At the free end of a sampler's arm, a block hangs under the arm's bar, steadies the far end of a lead screw and stops the carriage. From the bar's front end and underside, the bar has a groove 9.1 wide and 1 deep along its middle and M3 countersunk holes 4 back, 6.5 to each side; the screw's axis is 15.5 down, and its 4 mm end slides in an 8 x 6 mm bush; the arm's lower shell lies 23 down, with M3 screws 4 back and 7.2 to each side. The carriage strikes the rear face, 8 back, with up to 50 N around the screw's height, a hand may pull down with 100 N, the shell leaves 25 mm of width and 2 mm in front of the bar, and 300 are needed a year.

Everything here hangs on the line between groove and screw, so one milled aluminium block holds both. A key 9 mm wide and 0.8 mm high enters the bar's groove and centres the bush without dowels.

The block is 22 mm wide, 23 mm high and 8 mm thick, which holds the 6 mm bush with 1 mm to spare at each end. The bush is pressed into a bore right through, so one pass of the reamer makes it.

The stop's 50 N acts 15.5 mm below the bar and tips the block about its edge, 4 mm from the screws. That is 50 x 15.5 / 4 / 2 = 97 N on each M3. The hand's 100 N adds 50 N to each.

The upper threads end above the bush. The lower ones pass beside it, and at 7.2 mm from the middle they leave 2.0 mm of metal to the bore.

CAD program (build123d, mm):

```python
"""Y end cap. The bar's underside is at z = 219, its front end at y = -179 and its middle at x = 0; y runs back and z up."""

from build123d import *

PITCH = {3: 0.5, 4: 0.7, 5: 0.8, 6: 1.0, 8: 1.25}
LEAD_IN = 0.3
BACK = (0, 1, 0)
UP = (0, 0, 1)
DOWN = (0, 0, -1)
ARM_BOTTOM = 194
ARM_WALL = 2
PAN_FLOOR = ARM_BOTTOM + ARM_WALL
Y_Z = 203.5
Y_BUSH = (4, 8, 6)
SPINE_Z = 219
SPINE_FRONT = -179
SEAT_DEPTH = 1
RAIL_W = 9
RAIL_Y = (-171, 33)
RAIL_BASE = SPINE_Z + SEAT_DEPTH
CAP_HALF, CAP_Y, CAP_SCREW_X, PAN_SCREW_X = 11, (SPINE_FRONT + RAIL_Y[0]) / 2, (-6.5, 6.5), (-7.2, 7.2)
HIGH = (Align.CENTER, Align.CENTER, Align.MAX)
CUT = Mode.SUBTRACT


def at(point, way=UP, x=None):
    """A place whose z axis points along way."""
    return Plane(point, x_dir=x, z_dir=way).location


def on(way, *points):
    """Places on a face that looks along way."""
    return Locations(*[at(p, way) for p in points])


def block(xs, ys, zs, mode=Mode.ADD):
    with Locations((min(xs), min(ys), min(zs))):
        Box(abs(xs[1] - xs[0]), abs(ys[1] - ys[0]), abs(zs[1] - zs[0]), align=Align.MIN, mode=mode)


def bore(d, depth):
    Cylinder(d / 2, depth, align=HIGH, mode=CUT)


def sink(d, mouth):
    Cone(d / 2, mouth / 2, (mouth - d) / 2, align=HIGH, mode=CUT)


def seat(d, depth):
    """A fitted bore with its lead-in."""
    bore(d, depth)
    sink(d, d + 2 * LEAD_IN)


def tapped(d, depth):
    """A blind thread, drilled three pitches deeper."""
    bore(d, depth)
    bore(d - PITCH[d], depth + 3 * PITCH[d])


with BuildPart() as p:
    block((-CAP_HALF, CAP_HALF), (SPINE_FRONT, RAIL_Y[0]), (PAN_FLOOR, SPINE_Z))
    block((-RAIL_W / 2, RAIL_W / 2), (SPINE_FRONT, RAIL_Y[0]), (SPINE_Z, RAIL_BASE - 0.2))  # key in the bar's groove
    with on(BACK, (0, RAIL_Y[0], Y_Z)):
        seat(Y_BUSH[1], RAIL_Y[0] - SPINE_FRONT)
    with on(UP, *[(x, CAP_Y, SPINE_Z) for x in CAP_SCREW_X]):
        tapped(3, 5)
    with on(DOWN, *[(x, CAP_Y, PAN_FLOOR) for x in PAN_SCREW_X]):
        tapped(3, 5)

result = p.part
```
